This piece closes one side of a toy's gearbox against hair and carries the outer ends of its shafts; 200,000 a year, two per toy. From the toy's mid-plane (x) and the wheel axis (y rearward, z up), it meets a frame at x 9, which has 4 mm spigots, 1 mm high, with screw holes at (±28, -4.2) and (0, 17.4). The frame's edge has its corners at (±18, -11.5), (±32.4, -7.7) and (±32.4, 21.7), rounded to 4, 3 and 7 mm. Gears fill x 9.2 to 16.8. Their 2 mm pins, at (-13.1, 11.4) and (-12, 0), end at x 18.2, and a 4.8 mm journal on the axis turns at 146 rpm under up to 20 N. Another motor's tail comes through at (23, 10): its can ends at x 17.5, with a 10 mm boss and solder tabs 7 mm above and below. A 36 mm wheel starts at x 19.7, and loose motor leads pass above it.

With 20 N on a bearing 4.8 mm across and about 2 mm long, clear of its lead-in, the pressure is about 2 MPa. Acetal takes that at 146 rpm without a bush, so the cover is its own bearing. It is injection moulded with 1.2 mm walls, and one core forms the bearing and both pin seats, which keeps them true to each other.

The journal bore is 5.0 mm, so only 0.1 mm a side is open to hair. Bosses end at x 17 and leave the gears 0.4 mm of end float. Three counterbored screw tubes drop over the frame's spigots. A pad stands 0.05 mm off the motor's can, so the cover also keeps the motor in, with a slot for the boss and tabs. That slot runs 8 mm above and below the shaft. A pad 12.4 mm across, enough for the boss alone, would end 1.8 mm short of that, and hair would get in there through the 0.6 mm between can and wall. So the pad is 18 mm across and rings the whole slot, which leaves hair only the 0.05 mm.

An arch over 80 degrees reaches out to x 27, about 0.7 mm off the tyre, and keeps the leads from touching it.

The model, in CadQuery:

```python
"""Gear cover. Here z counts from the floor, and the wheel axis lies at z 18."""

from math import acos, atan2, cos, hypot, radians, sin, tan
import cadquery as cq

SLIGHT = 0.6
CLEAR_D = 2.5
HEAD_D = 4.8
BOSS_D, TUBE_D = 4.6, 7.2  # a boss that takes the end of a gear pin, and one that sinks a screw's head
LIP = 1.5  # what a screw head bears on
LEAD = 0.3  # lead-in of pins and bores
WALL = 1.5
KEEL_Z = 5
PLAY = 0.2
MODULE = 0.5
STAGES = [(8, 32), (10, 36), (10, 38)]  # 54.7 : 1
WHEEL_D = 36
PIN_D = 2
AXLE_Z = WHEEL_D / 2
JOURNAL_D = 4.8
MOTOR_AT, MOTOR_FACE_X = (-23, 28), 7.5  # y, z of the left drive; the right drive is the same, turned half round
MOTOR_L = 25
CASE = [(18, KEEL_Z + WALL, 4), (32.4, 10.3, 3), (32.4, 39.7, 7)]  # y, z, corner radius
CASE_WALL, FRAME_X, BEARING_X, CASE_X = 1.2, 9, 17, 19.3
CASE_SCREWS = [(-28, 13.8), (28, 13.8), (0, 35.4)]
PIN_L, PIN_X = 14, 4.2
GUARD_R, GUARD_X, GUARD_ARC = (18.7, 19.8), 27, 80  # an arch of the cover keeps the motor leads off the tyre


def both(half):
    """A closed outline from its half at x >= 0."""
    return [*half, *((-x, v) for x, v in reversed(half) if x)]


def at_x(x):
    return cq.Workplane("YZ", origin=(x, 0, 0))


def grown(outline, by):
    """A polygon with its sides moved outward by so much."""
    points = [cq.Vector(*p) for p in outline]
    turning = 1 if sum(a.cross(b).z for a, b in zip(points, points[1:] + points[:1])) > 0 else -1
    normals = [(b - a).normalized().cross(cq.Vector(0, 0, turning)) for a, b in zip(points, points[1:] + points[:1])]
    return [(p + (m + n) * (by / (1 + m.dot(n)))).toTuple()[:2] for p, m, n in zip(points, normals[-1:] + normals, normals)]


def peg(d, x, length, spots, draft):
    """Round pegs or holes that start at x at diameter d and narrow along their length."""
    cone = cq.Solid.makeCone(d / 2, d / 2 - length * tan(radians(draft)), length)
    return at_x(x).pushPoints(spots).eachpoint(cone, useLocalCoordinates=True)


def mouths(d, x, spots):
    """Cutters for the lead-ins of bores that run from x along +x."""
    return peg(d + 2 * LEAD, x, LEAD + 0.2, spots, 45)


def centre_distance(stage):
    return MODULE * sum(STAGES[stage]) / 2


SECOND_AT = (-centre_distance(2), AXLE_Z)


def first_gear_place():
    """Above the line from the second gear to the motor, in mesh with both."""
    dy, dz = MOTOR_AT[0] - SECOND_AT[0], MOTOR_AT[1] - SECOND_AT[1]
    near, far, across = centre_distance(1), centre_distance(0), hypot(dy, dz)
    way = atan2(dz, dy) - acos((near**2 + across**2 - far**2) / (2 * near * across))
    return SECOND_AT[0] + near * cos(way), SECOND_AT[1] + near * sin(way)


FIRST_AT = first_gear_place()
GEAR_PINS = [FIRST_AT, SECOND_AT]
AXLE = [(0, AXLE_Z)]


def case_outline(inset=0.0):
    corners = grown(both([(y, z) for y, z, _ in CASE]), -inset)
    low, side, top = [r - inset for _, _, r in CASE]
    return (
        cq.Sketch()
        .polygon([*corners, corners[0]])
        .vertices("<<Y[1]").fillet(side).reset()
        .vertices("<Y").fillet(low).reset()
        .vertices(">Y").fillet(top).reset()
    )


def cover_form(inset=0.0):
    return at_x(FRAME_X).placeSketch(case_outline(inset)).extrude(CASE_X - FRAME_X - inset, taper=SLIGHT)


MOTOR_TAB_Z = 7  # above and below the shaft


def make_guard():
    (inner, outer), lean = GUARD_R, (GUARD_X - CASE_X) * tan(radians(SLIGHT))
    arch = (
        cq.Workplane("XY", origin=(0, 0, AXLE_Z))
        .polyline([(CASE_X, inner - lean), (GUARD_X, inner), (GUARD_X, outer - lean), (CASE_X, outer)])
        .close()
        .revolve(GUARD_ARC, (0, 0, 0), (1, 0, 0))
    )
    y0, y1 = outer * cos(radians(GUARD_ARC)), outer + 1
    z0, z1 = AXLE_Z + 0.1, AXLE_Z + outer + 1
    block = (
        at_x(CASE_X)
        .center((y0 + y1) / 2, (z0 + z1) / 2)
        .rect(y1 - y0, z1 - z0)
        .workplane(offset=GUARD_X - CASE_X)
        .rect(y1 - y0 - 2 * lean, z1 - z0 - 2 * lean)
        .loft(ruled=True)
    )
    return arch.intersect(block)


def make_gear_cover():
    """It closes one drive's gears, and holds the tail of the other drive's motor."""
    tail_y, tail_z = -MOTOR_AT[0], MOTOR_AT[1]
    cover = (
        cover_form()
        .cut(cover_form(CASE_WALL))
        .union(peg(TUBE_D - 0.2, FRAME_X, CASE_X - FRAME_X - 0.5, CASE_SCREWS, -SLIGHT))
        .union(at_x(BEARING_X).pushPoints(GEAR_PINS).circle(BOSS_D / 2).extrude(1.5))
        .union(at_x(BEARING_X).pushPoints(AXLE).circle((JOURNAL_D + 2.8) / 2).extrude(1.5))
        # the motor's pad, which rings the whole slot against hair
        .union(at_x(MOTOR_L - MOTOR_FACE_X + 0.05).center(tail_y, tail_z).circle(MOTOR_TAB_Z + 2).extrude(1))
    )
    cover = (
        cover
        .cut(peg(HEAD_D, FRAME_X + 1 + LIP, 10, CASE_SCREWS, -SLIGHT))
        .cut(at_x(FRAME_X).pushPoints(CASE_SCREWS).circle(4.2 / 2).extrude(1))
        .cut(at_x(FRAME_X).pushPoints(CASE_SCREWS).circle(CLEAR_D / 2).extrude(4))
        .cut(at_x(BEARING_X).pushPoints(GEAR_PINS).circle((PIN_D + 0.05) / 2).extrude(PIN_X + PIN_L + 0.1 - BEARING_X))
        .cut(at_x(BEARING_X).pushPoints(AXLE).circle((JOURNAL_D + PLAY) / 2).extrude(3))
        .cut(mouths(PIN_D + 0.05, BEARING_X, GEAR_PINS))
        .cut(mouths(JOURNAL_D + PLAY, BEARING_X, AXLE))
        .cut(at_x(BEARING_X).center(tail_y, tail_z).circle(5.1).extrude(3))
        .cut(at_x(BEARING_X).center(tail_y, tail_z).rect(3.4, 2 * MOTOR_TAB_Z + 2).extrude(3))
    )
    return cover.union(make_guard())


result = make_gear_cover()
```
